- Main deck of a low driverless vehicle's welded chassis. Twenty a year.
- Datum: the vehicle's middle; x along, y across.
- Outer panels: inner faces at y = ±338, ends curved, reaching x = ±858.
- Two lifting columns stand on it at x = ±580: feet 200 mm square, M8 screws on a 170 mm square, up to 8 kN each.
- Four castors hang below at (±580, ±160), M8 screws on 60 × 80 mm. They swivel, and their wheels trail 38 mm.
- Two drive wheels, 200 × 55 mm, pass up through it at (0, ±254.5), with their centres 55 mm below its underside and 10 mm of travel up and down.
- Springs 40 mm across pass at (-150, ±254.5).
- Battery and controller, up to 320 mm wide, pass through within x = ±385.
- Welded under it are two drive walls, inner faces at y = ±182, and cross webs at x = ±435 and ±700.
- End ribs are screwed on with M6 at x = ±826, y = 0 and ±130.
- Scanner cables, 6 mm, pass at (765, -186) and (-765, 186).

The plate carries the load from columns to castors, so these set its thickness. Half a column's 8 kN goes to each castor. Its swivel axis is 60 mm outside the foot, and its wheel can trail 38 mm further out: 4,000 × 98 / (200 × 8² / 6) = 184 MPa in 8 mm S235, which yields at 235 MPa, without help from the chassis webs. Eight millimetres also gives M8 a full thread, so the screws need no nuts.

It is one laser-cut piece, 1,708 × 668 mm, 4 mm inside the panels all round. In one piece, all columns and castors keep their places through welding.

The middle opening, 840 × 348 mm, lets battery and controller go in from above. At the top of its travel a wheel is 179 mm long at the plate's underside, so its slot is 200 × 81 mm. Spring holes are 46 mm, 3 mm clear all round. Two 25 mm holes take bushes for the scanner cables.

The part in CadQuery (millimetres):

```python
"""Waist plate."""

import cadquery as cq

CABLE_WAY_D = 25
SUPPORT_X = 580
CASTOR_HOLES = (60, 80)
CHASSIS_T = 8
HALF_W, SIDE_END, CORNER, NOSE_X = 340, 790, (825, 300), 860
RIB_X = 812
CHASSIS_INSET = 6
DRIVE_WALL_Y = 182
LOWER_WEB_XS = (435, 700)
CASTOR_Y = 160
WHEEL_D = 200
WHEEL_W = 55
WHEEL_Y = 227
WHEEL_WELL = (290, 81)
SPRING_X = -150
SPRING = (5, 40, 15, 196, 130)
SPRING_ROOM = 3
COLUMN_HOLES = 170
SCANNER_AT = (765, -270)
SCANNER_D = 84
SIDES = (-1, 1)


def corners(length, width):
    return [(i * length / 2, j * width / 2) for i in SIDES for j in SIDES]


def shift(points, dx, dy=0):
    return [(x + dx, y + dy) for x, y in points]


def mirrored(half):
    """A closed outline from its half at +y."""
    return [*half, *[(x, -y) for x, y in half[::-1]]][::-1]


CASTOR_SCREWS = corners(*CASTOR_HOLES)
NOSE_R = (CORNER[1] ** 2 + (NOSE_X - CORNER[0]) ** 2) / (2 * (NOSE_X - CORNER[0]))
CASTORS = corners(2 * SUPPORT_X, 2 * CASTOR_Y)
RIB_SCREWS = [(RIB_X + 14, y) for y in (-130, 0, 130)]
SCANNER_WAY = (SCANNER_AT[0], SCANNER_AT[1] + SCANNER_D)
COLUMN_SCREWS = corners(COLUMN_HOLES, COLUMN_HOLES)
TRACK_Y = WHEEL_Y + WHEEL_W / 2
SPRINGS = [(SPRING_X, side * TRACK_Y) for side in SIDES]


def turned(points):
    """The points at both ends of the vehicle."""
    return [(end * x, end * y) for end in SIDES for x, y in points]


def chassis_plate(inset, thickness):
    """The vehicle's plan, drawn in by inset, as a plate."""
    way = cq.Vector(*CORNER) - cq.Vector(SIDE_END, HALF_W)
    inward = cq.Vector(way.y, -way.x).normalized() * inset
    a = cq.Vector(SIDE_END, HALF_W) - way + inward
    b = cq.Vector(*CORNER) + way * 3 + inward
    outline = mirrored([(-b.x, b.y), (-a.x, a.y), (a.x, a.y), (b.x, b.y)])
    plate = cq.Workplane("XY").polyline(outline).close().extrude(thickness)
    plate = plate.intersect(
        cq.Workplane("XY").rect(4 * NOSE_X, 2 * (HALF_W - inset)).extrude(thickness)
    )
    for end in SIDES:
        plate = plate.intersect(
            cq.Workplane("XY")
            .center(end * (NOSE_X - NOSE_R), 0)
            .circle(NOSE_R - inset)
            .extrude(thickness)
        )
    return plate


def make_waist_plate():
    """The castors hang under it, and the lift columns stand on it."""
    drive_opening = (
        cq.Workplane("XY")
        .rect(2 * LOWER_WEB_XS[0] - 30, 2 * DRIVE_WALL_Y - 16)
        .extrude(CHASSIS_T)
        .edges("|Z")
        .fillet(20)
    )
    waist = chassis_plate(CHASSIS_INSET, CHASSIS_T).cut(drive_opening)
    for x, y in turned([(0, TRACK_Y)]):
        wheel_well = (
            cq.Workplane("XY")
            .center(x, y)
            .rect(WHEEL_D, WHEEL_WELL[1])
            .extrude(CHASSIS_T)
            .edges("|Z")
            .fillet(8)
        )
        waist = waist.cut(wheel_well)
    return (
        waist.faces(">Z")
        .workplane(origin=(0, 0, 0))
        .pushPoints(SPRINGS)
        .hole(SPRING[1] + 2 * SPRING_ROOM)
        .pushPoints([p for castor in CASTORS for p in shift(CASTOR_SCREWS, *castor)])
        .hole(8)
        .pushPoints(turned(shift(COLUMN_SCREWS, SUPPORT_X)))
        .hole(8)
        .pushPoints(turned(RIB_SCREWS))
        .hole(6)
        .pushPoints(turned([SCANNER_WAY]))
        .hole(CABLE_WAY_D)
    )


result = make_waist_plate()
```
